The rear face of a transport robot, 200 a year, closes the body between 80 mm above the floor and the deck's underside at 265, over a flat 440 mm wide and two 45 degree corners that run 55 mm each way to the side covers. From the centre line and the floor, it carries a charging block of 70 x 38 mm at height 96 (M3 at ±30, height 94.75; on its back two cable lugs of 41 x 9 mm, at heights 86 and 103.5, which reach through the sheet's thickness and must not touch it), an ultrasonic sensor with a 46 x 20 mm face at 65 (M3 at ±36, height 58), an infrared sensor behind a 68 x 29 mm window at 153.5 (M4 on 82 x 44), and corner lamps 18 mm high at 205 that reach in to ±170. It is held by M4 screws from below at ±85 and ±185, 14 mm in, by two M5 deck screws at each corner, and by an M4 screw at 211 into a mast behind it, and it takes the dock's light contact pressure.

Everything at this end looks or reaches rearward, so one sheet carries it all and keeps the sensors in line with the charging block. It is 1.2 mm DC01, laser cut. The flanges are folded first, while the sheet is flat, then the two corner wings. With a wing turned first, the 440 mm face would stand 311 mm high at the end of that wing's flange, in the way of the press brake's ram.

The ultrasonic sensor sits below the skirt line. The face therefore runs on downward as a tab 104 mm wide, ending 45 mm above the floor with 16 mm corner radii. The bottom flange is split into two lengths, from 62 to 200 mm on each side, so that it leaves the tab flat.

The bottom flanges are 24 mm wide and take the screws from below, out of sight. A flange on top of each wing holds two M5 clinch nuts for the deck. The lamp openings are 19 mm high and run across the wing onto the rear face. The screw at 211 ties the middle of the thin face to the mast, 115 mm above the charging block.

The part in CadQuery (millimetres):

```python
"""Rear cover."""

import math
import cadquery as cq

WIDTH, LENGTH, CHAMFER = 550, 800, 55
SKIRT_Z, DECK_Z = 80, 270
DECK_T, COVER_T = 5, 1.2
COVER_R, COVER_FLANGE = 1.5, 24
SEAM, GAP = 0.4, 1  # between two cut pieces; beside a welded or bought one
SIDE_X, END_Y = WIDTH / 2, LENGTH / 2
END_X, SIDE_Y = SIDE_X - CHAMFER, END_Y - CHAMFER
WING = CHAMFER * math.sqrt(2)
TOP_Z = DECK_Z - DECK_T
EDGE_SCREW_IN = 13
LIGHT_Z, LIGHT_H, LIGHT_RUN = 205, 18, 50
WINDOW_Z, WINDOW, WINDOW_SCREWS = 153.5, (68, 29), (82, 44)
TAB_W, TAB_Z, TAB_R = 104, 45, 16
BLOCK_Z = 96
BLOCK_SCREW = (30, -1.25)
SONAR = (46, 20)
SONAR_Z = 65
SONAR_SCREW = (36, -7)
STAY_SCREW_Z = 211
SIDES = (1, -1)  # right, left
Y = cq.Vector(0, 1, 0)
Z = cq.Vector(0, 0, 1)
CLEAR = {3: 3.4, 4: 4.5}
WIDE = {4: 5}  # holes over the threads of a welded part
CLINCH = {5: (6.4, 8.7, 2)}  # shank, body, height

FRONT = cq.Workplane("XZ", origin=(0, -END_Y, 0))  # outer face of the end wall


def slab(w, h, radius, z):
    """A rounded plate in the thickness of the end wall."""
    return FRONT.center(0, z).rect(w, h).extrude(-COVER_T).edges("|Y").fillet(radius)


def discs(d, at):
    """Round plugs in the thickness of the end wall."""
    return FRONT.pushPoints(at).circle(d / 2).extrude(-COVER_T)


def flange(body, a, b, inward, up, width, t, r):
    """Folds a wall's edge inward between the points a and b of its outer corner, with a relief at each end."""
    a, b, zone = cq.Vector(a), cq.Vector(b), r + t
    normal = inward.cross(up)
    origin = min(a, b, key=lambda p: p.dot(normal))
    length = (b - a).Length
    section = cq.Workplane(cq.Plane(origin, inward, normal))
    body = body.cut(section.center(t / 2, 0).rect(t + 2, 2 * zone).extrude(length))
    for station in (-1.25 * t, length):
        relief = section.workplane(offset=station).center(t / 2, 0).rect(t + 2, 2 * (zone + t)).extrude(1.25 * t)
        body = body.cut(relief)
    fold = (
        section.moveTo(width, 0)
        .lineTo(zone, 0)
        .tangentArcPoint((0, -zone), relative=False)
        .lineTo(0, -zone - 1)
        .lineTo(t, -zone - 1)
        .lineTo(t, -zone)
        .tangentArcPoint((zone, -t), relative=False)
        .lineTo(width, -t)
        .close()
        .extrude(length)
    )
    return body.union(fold)


def corner(sx, sy, z=0):
    """The middle of a chamfered corner: x along its face, y inward."""
    inward = cq.Vector(-sx, -sy, 0).normalized()
    return cq.Plane((sx * (SIDE_X - CHAMFER / 2), sy * (END_Y - CHAMFER / 2), z), inward.cross(Z), Z)


WING_SCREWS = [
    corner(s, -1).toWorldCoords((e * (WING / 2 - EDGE_SCREW_IN), EDGE_SCREW_IN)).toTuple()[:2]
    for s in SIDES
    for e in SIDES
]
END_SCREWS = [(x, 14 - END_Y) for x in (-185, -85, 85, 185)]

# An end face with its two chamfer wings.
tip_x, tip_y = SIDE_X - SEAM, -SIDE_Y - SEAM
tip_in = COVER_T / math.sqrt(2)
bend_in = COVER_T * math.tan(math.pi / 8)
outer = [(-tip_x, tip_y), (-END_X, -END_Y), (END_X, -END_Y), (tip_x, tip_y)]
inner = [
    (tip_x - tip_in, tip_y + tip_in),
    (END_X - bend_in, COVER_T - END_Y),
    (bend_in - END_X, COVER_T - END_Y),
    (tip_in - tip_x, tip_y + tip_in),
]
body = (
    cq.Workplane("XY", origin=(0, 0, SKIRT_Z))
    .polyline(outer + inner)
    .close()
    .extrude(TOP_Z - SKIRT_Z)
    .edges("|Z").edges(">>Y[1]").fillet(COVER_R)
    .edges("|Z").edges("<Y").fillet(COVER_R + COVER_T)
)
body = body.union(slab(TAB_W, 2 * (SKIRT_Z - TAB_Z), TAB_R, SKIRT_Z))

# Light openings, and the flanges that take the deck's corner screws.
body = body.cut(
    cq.Workplane("XZ")
    .pushPoints([(s * SIDE_X, LIGHT_Z) for s in SIDES])
    .rect(2 * (CHAMFER + LIGHT_RUN), LIGHT_H + GAP)
    .extrude(END_Y, both=True)
)
for s in SIDES:
    wing = corner(s, -1, TOP_Z)
    along = cq.Vector(s, 1, 0).normalized()
    body = flange(
        body,
        wing.origin - along * (WING / 2 - 5),
        wing.origin + along * (WING / 2 - SEAM * math.sqrt(2)),
        wing.yDir, Z, COVER_FLANGE, COVER_T, COVER_R,
    )
body = body.cut(
    cq.Workplane("XY", origin=(0, 0, TOP_Z)).pushPoints(WING_SCREWS).circle(CLINCH[5][0] / 2).extrude(-COVER_T)
)

# Hems along the skirt, either side of the tab.
for a, b in [(-200, -62), (62, 200)]:
    body = flange(body, (a, -END_Y, SKIRT_Z), (b, -END_Y, SKIRT_Z), Y, Z * -1, COVER_FLANGE, COVER_T, COVER_R)
body = body.cut(
    cq.Workplane("XY", origin=(0, 0, SKIRT_Z)).pushPoints(END_SCREWS).circle(WIDE[4] / 2).extrude(COVER_T)
)

# Openings in the end face.
window_screws = [(i * WINDOW_SCREWS[0] / 2, WINDOW_Z + j * WINDOW_SCREWS[1] / 2) for i in SIDES for j in SIDES]
small_screws = [
    (s * x, z + dz) for s in SIDES for z, (x, dz) in ((BLOCK_Z, BLOCK_SCREW), (SONAR_Z, SONAR_SCREW))
]
for opening in (
    slab(*WINDOW, 1.5, WINDOW_Z),
    discs(CLEAR[4], window_screws),
    discs(WIDE[4], [(0, STAY_SCREW_Z)]),
    slab(48, 32, 3, BLOCK_Z + BLOCK_SCREW[1]),
    slab(SONAR[0] + 0.6, SONAR[1] + 0.6, 4, SONAR_Z),
    discs(CLEAR[3], small_screws),
):
    body = body.cut(opening)

result = body
```
